Design the insulating former that carries one coil of a 220 V servo motor's stator.

- Tooth: 5.4 mm wide and 38.5 mm long along the shaft, free from 24.6 to 34.5 mm from the shaft axis. The former is pushed on from outside, already wound.
- Outer ring: flat inner faces 33.9 mm from the axis slide past the former.
- Neighbours: the next teeth stand 30° away. A 0.25 mm insulating sheet goes between adjacent coils.
- Winding: 48 turns of 0.71 mm enamelled wire.
- Rear end: a circuit board rests on the formers, its underside 6.6 mm beyond the tooth's end. The front end has 7.4 mm of room.
- Environment: class F winding, 155 °C; epoxy is poured round the coil ends.
- 240,000 a year.

Thin walls at 155 °C, in large numbers, point to injection-moulded PPS-GF40.

The body runs from 24.6 to 33.8 mm, leaving 0.1 mm to the outer ring. Walls of about 0.8 mm leave some 29 mm² for each side of the coil; 48 wires hold 19 mm² of copper. The flanges widen from 12.9 to 17.4 mm with the 30° sector and leave 0.3 mm between neighbours for the sheet.

The opening is 5.6 × 38.9 mm at the outer end and widens by 0.5° a side toward the inner end. That end meets the tooth first, and the draft also frees the core.

The mould parts along the tooth, and two slides form the winding room. For their draft the flanges thicken by 0.12 mm toward the middle, and the end walls rise by 0.2 mm to a ridge.

The flanges reach 6.6 mm beyond the tooth at both ends. They carry the board and keep it about 0.25 mm off the winding.

The model, in FreeCAD:

```python
"""Bobbin."""

import math
import FreeCAD as App
import Part
from FreeCAD import Vector

SLOTS = 12
SHEET = 0.35
SHEETS = 110
TOOTH_W = 5.4
TOOTH_ROOT = 24.6
YOKE_FLAT = 33.9
BOBBIN_WALL, BOBBIN_END, BOBBIN_CROWN, BOBBIN_PLAY, STACK_PLAY, SLOT_GAP = 0.8, 6.6, 1.35, 0.1, 0.2, 0.3
STACK = SHEETS * SHEET
HALF_SLOT = 180 / SLOTS


def slope(angle):
    return math.tan(math.radians(angle))


BOBBIN_IN, BOBBIN_OUT = TOOTH_ROOT, YOKE_FLAT - BOBBIN_PLAY
FLANGE_TAPER = 0.12  # draft of a bobbin's flange
COIL_IN, COIL_OUT = BOBBIN_IN + BOBBIN_WALL + FLANGE_TAPER, BOBBIN_OUT - BOBBIN_WALL - FLANGE_TAPER
BOBBIN_W = TOOTH_W + 2 * (BOBBIN_PLAY + BOBBIN_WALL + FLANGE_TAPER / 2)


def half_width(x):
    """What a tooth's sector leaves for bobbin and coil at that distance from the axis."""
    return x * slope(HALF_SLOT) - SLOT_GAP / 2


def prism(points, direction):
    return Part.Face(Part.makePolygon(points + points[:1])).extrude(direction)


def bobbin_core():
    w, h = BOBBIN_W / 2, STACK / 2 + BOBBIN_CROWN
    outline = [(w, 0.2 - h), (w, h - 0.2), (0, h), (-w, h - 0.2), (-w, 0.2 - h), (0, -h)]
    core = prism([Vector(BOBBIN_IN, y, z) for y, z in outline], Vector(BOBBIN_OUT - BOBBIN_IN, 0, 0))
    corners = [e for e in core.Edges if e.BoundBox.XLength > 1 and abs(e.CenterOfMass.y) > 1]
    return core.makeFillet(BOBBIN_WALL, corners)


def tooth_section(x, offset):
    y, z = TOOTH_W / 2 + BOBBIN_PLAY + offset, STACK / 2 + STACK_PLAY + offset
    return Part.makePolygon([Vector(x, -y, -z), Vector(x, y, -z), Vector(x, y, z), Vector(x, -y, z), Vector(x, -y, -z)])


def make_bobbin():  # the tooth runs along X
    flanges = []
    end = STACK / 2 + BOBBIN_END
    for face, inner, middle in ((BOBBIN_IN, BOBBIN_IN + BOBBIN_WALL, COIL_IN), (BOBBIN_OUT, BOBBIN_OUT - BOBBIN_WALL, COIL_OUT)):
        w = half_width(min(face, inner))
        outline = [(face, -w), (inner, -w), (middle, 0), (inner, w), (face, w)]
        flanges.append(prism([Vector(x, y, -end) for x, y in outline], Vector(0, 0, 2 * end)))
    body = bobbin_core().multiFuse(flanges).removeSplitter()
    draft = (BOBBIN_OUT - BOBBIN_IN) * slope(0.5)
    hole = Part.makeLoft([tooth_section(BOBBIN_OUT, 0), tooth_section(BOBBIN_IN, draft)], True, True)
    return body.cut(hole)


result = make_bobbin()
Part.show(result)
```
